- Rear wall and rear floor of the box that keeps spray off a tilt servo and reducer on a saw's right fork arm.
- Datum: the tilt axis and the arm's outer face.
- Inside: a reducer flange 198 across next to the arm, then a servo that ends 185 out.
- The arm is 24 thick, and its rear edge lies 115 behind the axis, straight up to 208 above the axis and round below. It has M5 threads 25 and 115 above the axis. From 208 up the edge slopes in, to 68 behind the axis at 258, and a 24 mm top plate over it ends 75 behind.
- A front half brings the roof, 282 up, and meets this floor 45 in front of the axis. An end plate closes the box 188 out.
- A 25 mm plastic sole is screwed under the floor from below, 160 out, at 5 and 85 behind the axis. A guard passes 135 below the axis.
- 60 a year.

Wall and floor are one L of 2 mm DC01 with a single bend, so the lower rear edge needs no weld. The wall's inner face is 115 behind the axis, in line with the arm's edge. The floor's is 102 below, 3 clear of the reducer flange. Floor and sole together reach 129 down, and the guard passes 6 lower.

Most of the wall starts 3 mm outside the arm. Between 5 and 138 above the axis a tab runs on over the arm's straight edge, with two 6 mm holes for the M5 screws.

Wall and floor alone would let spray in beside the arm at two rear corners: below the axis the arm's round edge leaves up to 39 mm open, about 18 cm², and from 208 up its slope leaves up to 40 mm, about 21 cm². So each corner has a 2 mm plate welded in, 3 mm outside the arm like the wall, that laps the arm and its top plate by 10. Only the 3 mm gap beside the arm stays open. The lower plate is cut to a radius of 105 round the axis, 6 clear of the reducer flange. Its outer corner is clipped by 3 to clear the bend, and the weld fills that.

The floor has two 6.4 mm holes for M5 press nuts. The sole's screws go in from below, and nobody has to hold a nut inside a closed box. Blank and plates are laser-cut. The blank is folded, and then the plates are welded in.

The model, in FreeCAD:

```python
"""Drive box back. x points out from the arm, y to the rear and z up.
The arm's outer face is at x = 225, and the tilt axis at y = 50, z = 1090."""

import math
import FreeCAD as App
import Part
from FreeCAD import Vector

SLAB = 24
CLINCH = 6.4  # hole for an M5 press nut
EDGE_BREAK = 0.3
FORK_TOP = 1372
FORK_HALF = 225
RIGHT_ARM = 201
ARM_R = 115
A_Y = 50
A_Z = 1090
HOOD_LOW = 1233
BOX_END, BOX_LOW, BOX_T, CASE_SCREW_ZS = 413, 988, 2, (1115, 1205)
SOLE_SCREWS = [(385, 55), (385, 135)]


def prism(a, b, outline):
    """Extrudes a (y, z) outline from x = a to x = b."""
    points = [Vector(a, y, z) for y, z in outline]
    return Part.Face(Part.makePolygon(points + points[:1])).extrude(Vector(b - a, 0, 0))


def drive_box_half():
    """Half of the box round the A servo, with a tab that laps the fork arm."""
    x, back, front = RIGHT_ARM + 2, A_Y + ARM_R, 5
    bend_y, bend_z = back - BOX_T, BOX_LOW + BOX_T  # centre of the bend

    def bend(r):
        s = r * math.sqrt(0.5)
        return Part.Arc(Vector(x, bend_y + r, bend_z), Vector(x, bend_y + s, bend_z - s), Vector(x, bend_y, bend_z - r)).toShape()

    inner_top, outer_top = Vector(x, back, FORK_TOP), Vector(x, back + BOX_T, FORK_TOP)
    inner_end, outer_end = Vector(x, front, BOX_LOW), Vector(x, front, BOX_LOW - BOX_T)
    profile = Part.Wire([
        Part.makeLine(inner_top, Vector(x, back, bend_z)),
        bend(BOX_T),
        Part.makeLine(Vector(x, bend_y, BOX_LOW), inner_end),
        Part.makeLine(inner_end, outer_end),
        Part.makeLine(outer_end, Vector(x, bend_y, BOX_LOW - BOX_T)),
        bend(2 * BOX_T),
        Part.makeLine(Vector(x, back + BOX_T, bend_z), outer_top),
        Part.makeLine(outer_top, inner_top),
    ])
    sheet = Part.Face(profile).extrude(Vector(BOX_END - x, 0, 0))
    for low, high in ((900, A_Z + 5), (HOOD_LOW - 5, 1400)):
        sheet = sheet.cut(Part.makeBox(FORK_HALF + 3 - RIGHT_ARM, 400, high - low, Vector(RIGHT_ARM, -200, low)))

    # the outline on both sides of the sheet, without the corners across its thickness and the bend lines
    def is_bend_line(e):
        c = e.CenterOfMass
        return e.BoundBox.XLength > 1 and c.y > bend_y - 1 and c.z < bend_z + 1

    outline = [e for e in sheet.Edges if e.Length > BOX_T + 0.1 and not is_bend_line(e)]
    sheet = sheet.makeChamfer(EDGE_BREAK, outline)

    holes = [Part.makeCylinder(3, 400, Vector(RIGHT_ARM + SLAB / 2, -200, z), Vector(0, 1, 0)) for z in CASE_SCREW_ZS]
    holes += [Part.makeCylinder(CLINCH / 2, BOX_LOW + 1 - 900, Vector(x, y, 900)) for x, y in SOLE_SCREWS]
    return sheet.cut(holes)


def corner_plates():
    """They close the box beside the arm, whose rear edge is round below the axis and slopes in near the top."""
    inner, back, roof, lap = FORK_HALF + 3, A_Y + ARM_R, FORK_TOP - BOX_T, 10
    lower = prism(inner, inner + BOX_T, [(85, BOX_LOW), (back - 3, BOX_LOW), (back, BOX_LOW + 3), (back, A_Z), (85, A_Z)])  # clipped to clear the bend
    lower = lower.cut(Part.makeCylinder(ARM_R - lap, BOX_T + 2, Vector(inner - 1, A_Y, A_Z), Vector(1, 0, 0)))
    upper = prism(inner, inner + BOX_T, [(back, 1283), (back, roof), (115, roof), (115, 1336)])
    return [lower, upper]


# the corner plates are small enough to tumble, and welded in after folding
result = drive_box_half().fuse(corner_plates()).removeSplitter()
Part.show(result)
```
